- Lies between a nylon carriage and the aluminium cheek that carries a wafer guard. The cheek is set by pull screws and jack screws, and both must act on this part.
- Datum: the carriage's wafer-side edge (x 0) and underside (z 0).
- Carriage: flat seat, x 0 to 40.5, z 0 to 16.2, corner (0, 0) rounded by 10; the recess's inner corner (40.5, 16.2) has a 3.5 mm radius; M4 threads at (15.5, 8.2) and (25.5, 8.2); 4.5 mm holes, 8 mm deep, for the ends of the pull screws.
- Cheek: its back is 4.5 mm from the seat, free to tilt. M4 pull screws at (8, 8.2) and (33, 8.2). Jack tips, 1.5 mm across, at (9.5, 2.5), (20, 13) and (37, 2.7); they shift up to 2 mm towards x 0.
- Sensor leads pass at (20, 3.7) in a 3 mm plastic sleeve.
- Load: 100 N pushes the guard towards the carriage, at x -34 and 75 mm below the pull screws.
- Isopropanol, 15 to 35 °C; 60 a year.

The jacks set the material. Pushed towards the carriage, the guard can put 100 x 75/5.7 = 1,320 N on the jack at (9.5, 2.5). The same knock the other way is harsher: the upper jack sits only 4.8 mm above the pull screws, so it takes 100 x 75/4.8 = 1,560 N on its tip. On 1.5 mm across that is 880 MPa. Nylon would yield at once. 17-4PH in its hardest temper yields at 1,170 MPa, but the knock is still to be tested.

The plate is laser-cut from 4 mm sheet, 35.7 x 15 mm with 3 mm corners, then drilled, tapped, aged and tumbled. It leaves 0.5 mm in front for the cheek to tilt. In that harsher knock the two pull screws together carry 1,560 + 100 = 1,660 N, in threads 4 mm long.

The screws into the carriage sit in 8 mm countersinks, so their heads stay out of the gap. With the cheek shifted by 2 mm, the upper jack still lands on flat steel, about 0.7 mm from a countersink. A 2.85 mm hole grips the lead sleeve.

The model, in CadQuery:

```python
"""Thrust plate, laid flat: y here is the brief's z, and z runs from the carriage's seat towards the cheek."""

import cadquery as cq

LIP_R = 3
OPTIC_Z = -33.5
CHEEK_SCREWS = [(8, 8.2), (33, 8.2)]
THRUST, THRUST_T = (4, 39.7, 0.3, 15.3), 4  # steel that takes both the pull of the cheek screws and the push of the jacks
THRUST_SCREWS = [(15.5, 8.2), (25.5, 8.2)]
GUARD_HALF = 36.7
CAP_ROOM = 3
SLEEVE_SEAT = 2.85
FORK_LEADS = [(0.7, OPTIC_Z + GUARD_HALF + CAP_ROOM / 2), (3.2, 7.2), (3.2, 10.2), (5.7, 12.7), (12, 12.7), (20, 3.7)]  # round the screws and jacks
SOCKET_HEAD = {3: 6, 4: 8}  # DIN 7991 countersunk heads
CLEAR = {2: 2.4, 2.5: 2.9, 3: 3.4, 4: 4.5, 6: 6.6}

x0, x1, y0, y1 = THRUST

plate = (
    cq.Workplane("XY", origin=(x0, y0, 0))
    .box(x1 - x0, y1 - y0, THRUST_T, centered=False)
    .edges("|Z")
    .fillet(LIP_R)
    .faces(">Z")
    .workplane(origin=(0, 0, 0))
    .pushPoints(CHEEK_SCREWS)
    .hole(4)
    .pushPoints(THRUST_SCREWS)
    .cskHole(CLEAR[4], SOCKET_HEAD[4], 90)
    .pushPoints(FORK_LEADS[-1:])
    .hole(SLEEVE_SEAT)
)

result = plate
```
